- Half of a shell that protects the antenna element of a racing drone; two halves enclose it.
- Datum: the cable's axis, z = 0 at the shell's lower end.
- Cable: 4.3 mm across, up to z = 3.
- Element: discs 1 mm thick, of 10 mm diameter at z = 9, 19 mm at z = 18 and 20 mm at z = 22. Nothing may touch them.
- The element is already soldered to its cable, so the shell must close from the sides.
- It must pass 5.8 GHz radio, and bear grass, wet and knocks in crashes.
- The mould fills no broad wall under 1 mm.
- 4,000 halves a year.

Closing from the sides means a seam along the axis. I make both halves alike, so one mould serves: each has a tongue on one edge and a rebate on the other, and a half turn brings them together.

ABS lets radio through and can be cemented. The shell follows the discs as a cone that widens to 25.6 mm and ends in a dome 28.4 mm up. It stays clear of every disc, and its walls are about 1 to 1.4 mm thick.

The tongue is 0.55 mm wide and 0.6 high, with 0.15 mm of play for cement. It runs only from z = 7 to 21, where the wall is nearly straight. It is short and low, so it fills although it is thin.

At the neck a 4.44 mm bore closes on the cable and takes cement. The mould parts at the seam and is gated at the neck.

The part in CadQuery (millimetres):

```python
"""Antenna cap half. Two of these close round the element: the tongue of each lies in the rebate of the other."""

import cadquery as cq

CAP_OUTSIDE = ((3.2, 1.2), (7.4, 8), (11, 16), (12.8, 22.8), (11.3, 26.5), (6, 28), (0, 28.4))
CAP_INSIDE = ((2.22, 2.4), (6.2, 8.7), (9.7, 16.5), (11.4, 22.7), (10.3, 25.4), (5.7, 26.6), (0, 27))
TONGUE_W, TONGUE_H, TONGUE_FROM, TONGUE_TO, TONGUE_PLAY = 0.55, 0.6, 7, 21, 0.15


def cap_face(points, grow=0):
    """The half section inside this curve of the antenna cap, down to its neck."""
    points = [(r + grow * (r > 0), z) for r, z in points]
    return (
        cq.Workplane("XZ")
        .moveTo(*points[0])
        .spline(points[1:], tangents=[(0.55, 0.85), (-1, 0)], includeCurrent=True)
        .lineTo(0, 0)
        .lineTo(points[0][0], 0)
        .close()
    )


def cap_joint():
    """The tongue on one edge of a cap half, and the rebate for it in the other."""
    def stretch(more, depth):
        return (
            cq.Workplane("XZ", origin=(0, 0, TONGUE_FROM - more))
            .rect(20, TONGUE_TO - TONGUE_FROM + 2 * more, centered=False)
            .extrude(depth)
        )
    tongue = (
        cap_face(CAP_INSIDE, 0.05 + TONGUE_W)
        .extrude(TONGUE_H)
        .intersect(stretch(0, TONGUE_H))
        .cut(cap_face(CAP_INSIDE, 0.05).extrude(TONGUE_H))
    )
    rebate = (
        cap_face(CAP_INSIDE, 0.05 + TONGUE_W + TONGUE_PLAY)
        .extrude(TONGUE_H + TONGUE_PLAY)
        .intersect(stretch(TONGUE_PLAY, TONGUE_H + TONGUE_PLAY))
        .rotate((0, 0, 0), (0, 0, 1), 180)
    )
    return tongue, rebate


outside = cap_face(CAP_OUTSIDE).revolve(180, (0, 0, 0), (0, 1, 0))
inside = cap_face(CAP_INSIDE).revolve(360, (0, 0, 0), (0, 1, 0))
tongue, rebate = cap_joint()

result = outside.cut(inside).union(tongue).cut(rebate)
```
